A driverless pallet vehicle runs on two raised rails. This part is one straight length of rail. Heights are measured down from the running surface, lengths from one end.

- Wheel: 60 mm wide, 200 mm diameter, up to 6.8 kN while standing.
- Guide rollers 75 mm in diameter and 25 wide grip the head from both sides. Their centres are 68.1 mm from the rail's middle, 15.5 mm down, with 0.6 mm play.
- Anti-lift hooks, 6 mm thick, run 36 to 42 mm down and reach to 22 mm from the middle.
- Ties, joint plates and conductor clips are bolted to the flanks 66 and 92 mm down, at places chosen on site.
- M16 levelling studs enter from below at 160, 890, 1,620 and 2,350 mm; the underside lies 110 mm down.
- Position tags, 10 mm across and 4.5 deep, lie flush in the top at 300 and 1,412 mm.
- Length 2,500 mm, to match the conductor bars.
- Indoors, with dripping drinks. 400 a year.

Everything that meets this rail does so along its whole length, so I put the interfaces into an extruded section in 6063-T6 and only saw, drill and tap it. The rollers fix the width at 60 mm. T-slots for M8 nuts at both bolting heights let fittings sit anywhere without drilling. A groove 12 mm high and 16 deep gives the hooks 3 mm above and below.

The hollow leaves a 9 mm running wall, 7 mm head flanks and 6 mm behind the slots and groove. The bottom wall is 24 mm thick, because the M16 studs thread straight into it.

Midway between feet 730 mm apart, 6.8 kN gives 6800 × 730 / 4 = 1,240 N m. With a section modulus of about 76,000 mm³ that is 16 MPa. Anodising protects against spilled drinks.

The model, in FreeCAD:

```python
"""Straight rail.

z is the height above the floor: the running surface lies at z = 200, the underside at z = 90. y runs from one end, x from the rail's middle.
"""

import FreeCAD as App
import Part
from FreeCAD import Vector

RAIL_W, RAIL_FOOT, RAIL_TOP = 60, 90, 200
RAIL_SLOTS = (108, 134)  # heights of the T-slots in both flanks
RAIL_GROOVE, RAIL_GROOVE_DEEP = (155, 167), 16  # the anti-lift hooks run here
RAIL_FLOOR = 24  # bottom wall, tapped for the levelling studs
SLOT_OPEN, SLOT_LIP, SLOT_WIDE, SLOT_DEEP = 8.2, 3, 16.5, 11  # T-slot 8, for M8 slot nuts
STRAIGHT_L = 2500  # one length of the endless loop
CURVE_Y = -800
NARROWING = 70  # the outer curve starts earlier, so the gauge is this much less at the apex
STRAIGHT_FEET = (160, 890, 1620, 2350)  # from the rail's end at the curve
STATION, TAG_D, TAG_DEEP = 1000, 10, 4.5
WHEELBASE = 1000
READER_Y = 182
TAGS = (300, STATION - WHEELBASE // 2 + READER_Y - CURVE_Y - NARROWING)  # the curve's and the station's


def outline(*corners):
    """A face through corners (u, v)."""
    points = [Vector(u, 0, v) for u, v in corners]
    return Part.Face(Part.makePolygon(points + points[:1]))


def prism(a, b, face):
    return face.translated(Vector(0, a, 0)).extrude(Vector(0, b - a, 0))


def bosses(a, b, d, spots):
    return [Part.makeCylinder(d / 2, b - a, Vector(x, y, a)) for x, y in spots]


def t_slot(face, z):
    """Corners of a T-slot at height z in a flank that looks along +u, going upward."""
    low = [(face, -SLOT_OPEN / 2), (face - SLOT_LIP, -SLOT_OPEN / 2), (face - SLOT_LIP, -SLOT_WIDE / 2), (face - SLOT_DEEP, -SLOT_WIDE / 2)]
    return [(u, z + v) for u, v in low] + [(u, z - v) for u, v in low[::-1]]


def mirrored(half):
    return half + [(-u, v) for u, v in half[::-1]]


RAIL_HALF = RAIL_W / 2
RAIL_OUTLINE = mirrored([(RAIL_HALF, RAIL_FOOT), *t_slot(RAIL_HALF, RAIL_SLOTS[0]), *t_slot(RAIL_HALF, RAIL_SLOTS[1]),
                         (RAIL_HALF, RAIL_GROOVE[0]), (RAIL_HALF - RAIL_GROOVE_DEEP, RAIL_GROOVE[0]), (RAIL_HALF - RAIL_GROOVE_DEEP, RAIL_GROOVE[1]),
                         (RAIL_HALF, RAIL_GROOVE[1]), (RAIL_HALF, RAIL_TOP - 2), (RAIL_HALF - 2, RAIL_TOP)])
RAIL_HOLLOW = mirrored([(13, RAIL_FOOT + RAIL_FLOOR), (13, 145), (8, 150), (8, 171), (11, 174), (23, 174), (23, 191)])

rail = prism(0, STRAIGHT_L, outline(*RAIL_OUTLINE))
rail = rail.cut(prism(0, STRAIGHT_L, outline(*RAIL_HOLLOW)))
rail = rail.cut(bosses(RAIL_FOOT, RAIL_FOOT + RAIL_FLOOR, 16, [(0, y) for y in STRAIGHT_FEET]))
rail = rail.cut(bosses(RAIL_TOP - TAG_DEEP, RAIL_TOP, TAG_D, [(0, y) for y in TAGS]))

result = rail
Part.show(result)
```
